A motorised leg is hinged to its foot joint by this part. Measure from the pin's axis, along the leg.

The foot joint ends in an eye 37 mm wide over its bush flanges, rounded to 24 mm radius. It stands on a round post of 48 mm whose shoulder is 38 mm from the pin. The pin is 20 mm in diameter, with circlips whose inner faces are 72.2 mm apart. The leg swings from 25° to 86° above level.

On the other side the leg's belt housing begins at 68 mm. It is 96 mm wide and has a centring recess 45 mm across and 3 mm deep. Four M8 cap screws on a 76 mm square, heads toward the foot, pass through this part and clamp the whole lower leg together.

The leg pushes or pulls with up to 8.1 kN. Yearly need: 180, for dusty indoor use.

The load enters at a pin and leaves through a square of four screws, so the part is a fork on a square flange, milled in one piece from C45 bar and blackened.

The fork's gap is 37.2 mm, which leaves 0.1 mm each side of the eye, and it is 72 mm wide outside to fit between the circlips. Each ear is 17.4 mm thick. Beside the bore it has 24 x 17.4 = 418 mm², so 4.05 kN gives 10 MPa. The ears end in a 22 mm radius, which turns clear of the post's shoulder at 38 mm.

Toward the flange the ears widen to 56 mm. That still leaves 3.5 mm to the screw heads. The flange is 95 mm square and 12 mm thick, with 9 mm holes. A boss of 44.85 mm, 2.7 mm high, centres the housing without touching the bottom of its recess. Both ears are reamed in line.

CAD program (CadQuery, mm):

```python
"""Tail clevis."""

import math
import cadquery as cq

PIN_BORE = 20
FORK_W, FORK_GAP = 72, 37.2
MILLED_SLIP = 0.15
SQUARE = 95
SQUARE_R = 6
TIE = 76
TAIL_Z = 56
HOUSING_Z = 68
EAR_R, EAR_ROOT, EAR_KNEE, TAIL_PILOT_D, PILOT_H = 22, 56, 36, 45, 3
THREADS = {3: (0.5, 3.4, 2.5), 4: (0.7, 4.5, 3.3), 5: (0.8, 5.5, 4.2), 6: (1, 6.6, 5), 8: (1.25, 9, 6.8)}


def pin_bore(piece, z):
    """The reamed bore through both ears of a fork."""
    pin = cq.Workplane("YZ", origin=(0, 0, z)).circle(PIN_BORE / 2).extrude(FORK_W / 2, both=True)
    return (
        piece.cut(pin)
        .edges("%CIRCLE")
        .filter(lambda e: abs(e.radius() - PIN_BORE / 2) < 0.005 and abs(abs(e.Center().x) - FORK_W / 2) < 0.005)
        .chamfer(0.5)
    )


def ear_flanks():
    """Where a tail ear's flanks leave its root and where they touch its round end, as (y, z)."""
    angle = math.atan2(EAR_KNEE, EAR_ROOT / 2) - math.acos(EAR_R / math.hypot(EAR_KNEE, EAR_ROOT / 2))
    y, z = EAR_R * math.cos(angle), EAR_R * math.sin(angle)
    return [(-EAR_ROOT / 2, EAR_KNEE), (-y, z), (y, z), (EAR_ROOT / 2, EAR_KNEE)]


left_root, left_touch, right_touch, right_root = ear_flanks()

ears = (
    cq.Workplane("YZ")
    .moveTo(-EAR_ROOT / 2, TAIL_Z)
    .lineTo(*left_root)
    .lineTo(*left_touch)
    .threePointArc((0, -EAR_R), right_touch)
    .lineTo(*right_root)
    .lineTo(EAR_ROOT / 2, TAIL_Z)
    .close()
    .extrude(FORK_W / 2, both=True)
)
gap = cq.Workplane("XY", origin=(0, 0, -EAR_R)).box(
    FORK_GAP, 2 * SQUARE, TAIL_Z + EAR_R, centered=(True, True, False)
)

flange = (
    cq.Workplane("XY", origin=(0, 0, TAIL_Z))
    .rect(SQUARE, SQUARE)
    .extrude(HOUSING_Z - TAIL_Z)
    .edges("|Z")
    .fillet(SQUARE_R)
    .faces(">Z")
    .workplane(origin=(0, 0, HOUSING_Z))
    .rect(TIE, TIE, forConstruction=True)
    .vertices()
    .hole(THREADS[8][1])
)
pilot = (
    cq.Workplane("XY", origin=(0, 0, HOUSING_Z))
    .circle((TAIL_PILOT_D - MILLED_SLIP) / 2)
    .extrude(PILOT_H - 0.3)
    .faces(">Z")
    .edges()
    .chamfer(0.5)
)

clevis = ears.cut(gap).union(flange).union(pilot)
result = pin_bore(clevis, 0)
```
